Upright that carries the two parallel arms of a pencil hardness tester. The arms reach forward, and the operator stands beside them. Heights are from its lower end, on its centre line.
- Foot: a groove 16.05 mm wide and 2 mm deep; two M5 screws, 6 mm before and behind centre, enter 11.5 mm.
- Beam pivot at 119 mm: two bought bearings, 5 x 13 x 4 mm. One has a 15 x 1 mm flange and locates; the other must float. The beam is 18 mm high, and its opening is 18 mm wide, has corners of 3.5 mm radius and ends 18 mm behind the pivot.
- Link pivot at 169 mm: a link 6.5 mm thick and 18 mm high, on a 14 mm pin with a 3 mm journal and an M5 end, which is on the side away from the operator.
- Both arms rise 25°.
- Stop bracket on the rear face, top at 200 mm: M3 threads at 195.5 mm, 4 mm either side. It is pushed up with 52 N, 27 mm behind centre.
- Wiped with alcohol. 300 a year.

A plain bar, 24 x 16 x 200 mm, does everything here. It is milled from aluminium 6061-T6 and anodised, with both pivots cut in one holding so that they are parallel.

The 16 mm width leaves 1 mm each side in the beam's opening. The 24 mm depth lets the beam rise 25° before its tail touches the column.

Both bearings share one 13.02 mm through bore. A recess 1 mm deep in the operator's side seats the flange. There is no shoulder behind the plain bearing, so it can float.

The link runs in a slot 7 mm wide, with 0.25 mm each side. At 25° it reaches 9/cos 25° + 12 x tan 25° = 15.5 mm above its pin. The slot, 36 mm high, reaches 18 mm up because its ends are round: at the link's thickness that gives 15.8 mm. Slot walls of 4.5 mm hold the pin at both ends. The bracket's 52 N x 27 mm stresses them to less than 2 MPa.

CAD program (FreeCAD, mm):

```python
"""Column. The arms reach toward +x; front and back in the code are the operator's side, -y, and the side away from the operator, +y."""

import FreeCAD as App
import Part
from FreeCAD import Vector

PITCH = {3: 0.5, 4: 0.7, 5: 0.8, 6: 1, 8: 1.25, 10: 1.5}  # ISO 261 coarse
CLEAR = {3: 3.4, 4: 4.5, 5: 5.5}  # ISO 273 medium
COUNTERBORE = {3: 6, 5: 9.5}
BEARING_623 = (3, 10, 4)  # in the link
BEARING_695, BEARING_FLANGE = (5, 13, 4), (15, 1)  # at each of the beam's pivots a flanged F695 locates, and a plain 695 floats
SLIP = 0.02  # play of bearing rings on journals and in sliding seats
EDGE = 0.6  # bright chamfer on the aluminium bars
LEAD_IN = 0.3  # chamfer at the mouth of a seat
REAM_STOCK = 0.2
COLUMN_ENGAGED = 11.5
BASE_T = 13
FOOT_H = 22
BASE_TOP = FOOT_H + BASE_T
COLUMN_L = 24
COLUMN_TOP = 245
UPRIGHT_T = 16  # the column's width
SHOE_H = 12
SHOE_GROOVE = 2
SHOE_TOP = BASE_TOP + SHOE_H
COLUMN_Z = SHOE_TOP - SHOE_GROOVE
COLUMN_SCREW_X = 6
BRACKET_SCREW_Y = 4
BRACKET_SCREW_DROP = 4.5
BRACKET_SCREW_SINK = 5
PIVOT_Z = 164
LINK_RISE = 50
LINK_SLOT_W, LINK_SLOT_H = 7, 36
PIVOT_RECESS_D = 15.2  # for the locating bearing's flange
LINK_PIN_SOCKET = 14.4
LINK_PIN_ROOM = 0.6
X, Y, Z = Vector(1, 0, 0), Vector(0, 1, 0), Vector(0, 0, 1)
SIDES = (-1, 1)


def bore(shape, at, way, d, depth):
    """A flat-bottomed or through hole that starts at a point and runs the given way."""
    return shape.cut(Part.makeCylinder(d / 2, depth, at, way))


def seat(shape, at, way, d, depth):
    """A reamed or bored through hole with a lead-in at each end."""
    shape = bore(shape, at, way, d, depth)
    for mouth, inward in ((at, way), (at + way * depth, -way)):
        shape = shape.cut(Part.makeCone(d / 2 + LEAD_IN, d / 2 - LEAD_IN, 2 * LEAD_IN, mouth, inward))
    return shape


def drill(shape, at, way, d, depth):
    """A blind hole that ends in the drill's point."""
    shape = bore(shape, at, way, d, depth)
    return shape.cut(Part.makeCone(d / 2, 0, 0.3 * d, at + way * depth, way))


def tap_depths(m, engaged):
    """How deep tap and drill go for a screw that enters by so much."""
    run_out = round(1.6 * PITCH[m], 1)
    return engaged + run_out, engaged + 2 * run_out


def tap(shape, at, way, m, engaged):
    """A blind tapped hole."""
    thread, core = tap_depths(m, engaged)
    shape = bore(shape, at, way, m, thread)
    return drill(shape, at, way, round(m - PITCH[m], 1), core)


def counterbore(shape, at, way, m, sink, depth):
    """A clearance hole with room for an ISO 4762 head."""
    shape = bore(shape, at, way, CLEAR[m], depth)
    return bore(shape, at, way, COUNTERBORE[m], sink)


def pivot_seats(shape, z, length):
    """Bearing seats at height z, and above them the link's slot and pin hole."""
    front = Vector(0, -UPRIGHT_T / 2, z)
    flange_t = BEARING_FLANGE[1]
    shape = bore(shape, front, Y, PIVOT_RECESS_D, flange_t)  # the F695 is bonded in with its flange on this floor
    # one bore for both bearings, with no shoulder behind the 695
    shape = seat(shape, front + Y * flange_t, Y, BEARING_695[1] + SLIP, UPRIGHT_T - flange_t)

    link_z = z + LINK_RISE
    x, r = -length / 2, LINK_SLOT_W / 2
    low, high = link_z - LINK_SLOT_H / 2 + r, link_z + LINK_SLOT_H / 2 - r
    a, b = Vector(x, -r, low), Vector(x, -r, high)
    c, d = Vector(x, r, high), Vector(x, r, low)
    slot = Part.Wire([
        Part.LineSegment(a, b).toShape(),
        Part.Arc(b, Vector(x, 0, high + r), c).toShape(),
        Part.LineSegment(c, d).toShape(),
        Part.Arc(d, Vector(x, 0, low - r), a).toShape(),
    ])
    shape = shape.cut(Part.Face(slot).extrude(X * length))
    mouths = [
        e for e in shape.Edges
        if abs(abs(e.CenterOfMass.x) - length / 2) < 1e-4
        and abs(e.CenterOfMass.y) < LINK_SLOT_W
        and abs(e.CenterOfMass.z - link_z) < LINK_SLOT_H / 2
    ]
    shape = shape.makeChamfer(EDGE, mouths)

    back = Vector(0, UPRIGHT_T / 2, link_z)
    shape = bore(shape, back, -Y, 5, UPRIGHT_T / 2)  # M5, from the side at +y
    shape = bore(shape, back, -Y, BEARING_623[0], LINK_PIN_SOCKET)
    return bore(shape, back, -Y, BEARING_623[0] - REAM_STOCK, LINK_PIN_SOCKET + LINK_PIN_ROOM)


height = COLUMN_TOP - COLUMN_Z
column = Part.makeBox(COLUMN_L, UPRIGHT_T, height, Vector(-COLUMN_L / 2, -UPRIGHT_T / 2, 0))
column = column.makeChamfer(EDGE, [e for e in column.Edges if abs(e.Length - height) < 1e-4])
column = pivot_seats(column, PIVOT_Z - COLUMN_Z, COLUMN_L)
for s in SIDES:
    column = tap(column, Vector(s * COLUMN_SCREW_X, 0, 0), Z, 5, COLUMN_ENGAGED)
    screw = Vector(COLUMN_L / 2, s * BRACKET_SCREW_Y, height - BRACKET_SCREW_DROP)
    column = counterbore(column, screw, -X, 3, BRACKET_SCREW_SINK, COLUMN_L)

result = column.removeSplitter()
Part.show(result)
```
